Two 60 kg traction batteries stand either side of a 20 mm steel web in our car mover. Each needs something to hold it down over bumps; take 590 N upward, one battery's weight. That makes 300 pieces a year, the same piece for both sides.

Datum for one side: the web's face, the nominal battery top, and a vertical line midway along the clamping place. The battery's edge is 1.5 mm from the web. Its height varies by a few millimetres. Vent caps begin 52 mm from the web and must stay free. The web has M8 threads 45 mm above the battery, at −27 and +9 mm along from the line. For the other side the threads are turned half round, so bolts from the two sides don't meet. There may be acid mist, and fitters will undo this with a spanner.

The clamp has to press on a strip of battery top about 50 mm wide and adjust for height. A plain angle does it: 4 mm S235, laser cut and bent once, 80 mm long. It is down for zinc plating, but that won't stand the acid mist: sulphuric acid eats zinc. Before the clamp is made, its finish must change to an epoxy powder coat all over.

The foot reaches 36 mm from the web. It covers 34.5 mm of battery and stays 16 mm from the vent caps. If the whole 590 N acts at its edge, 32 mm from the upright leg, the bend sees 590 × 32 / (80 × 4² / 6) = 89 MPa, well below yield.

The upright leg is 65 mm high and has two upright slots, 9 × 19 mm, for M8 bolts. They give 5 mm of travel either way, so the fitter pushes the clamp down on the battery and then tightens. The slots sit off centre at −27 and +9 mm to match the threads. Turned half round, the same piece fits the other battery.

The model, in CadQuery:

```python
"""Battery clamp. Angle on the lift web that holds a battery down."""

import cadquery as cq

BOX_FLOOR = 260
BOX_T = 5
BATTERY = (178, 381, 345)
BATTERY_TOP = BOX_FLOOR + BOX_T + BATTERY[2]
CLAMP_T, CLAMP_X, CLAMP_W, CLAMP_Z = 4, -60, 80, 655
CLAMP_SCREWS = [CLAMP_X + dx for dx in (-27, 9)]
CLEAR = {3: 3.4, 4: 4.5, 5: 5.5, 6: 6.6, 8: 9, 10: 11, 12: 13.5}  # ISO 273 clearance holes

height = CLAMP_Z - BATTERY_TOP + 20
bend = 4 + CLAMP_T  # outer radius

clamp = (
    cq.Workplane("YZ")
    .moveTo(0, height)
    .lineTo(0, bend)
    .tangentArcPoint((bend, 0), relative=False)
    .lineTo(36, 0)
    .lineTo(36, CLAMP_T)
    .lineTo(bend, CLAMP_T)
    .tangentArcPoint((CLAMP_T, bend), relative=False)
    .lineTo(CLAMP_T, height)
    .close()
    .extrude(CLAMP_W / 2, both=True)
)

# slots, to press it down on the battery
slots = (
    cq.Workplane("XZ")
    .pushPoints([(x - CLAMP_X, CLAMP_Z - BATTERY_TOP) for x in CLAMP_SCREWS])
    .slot2D(CLEAR[8] + 10, CLEAR[8], 90)
    .extrude(-CLAMP_T)
)

result = clamp.cut(slots)
```
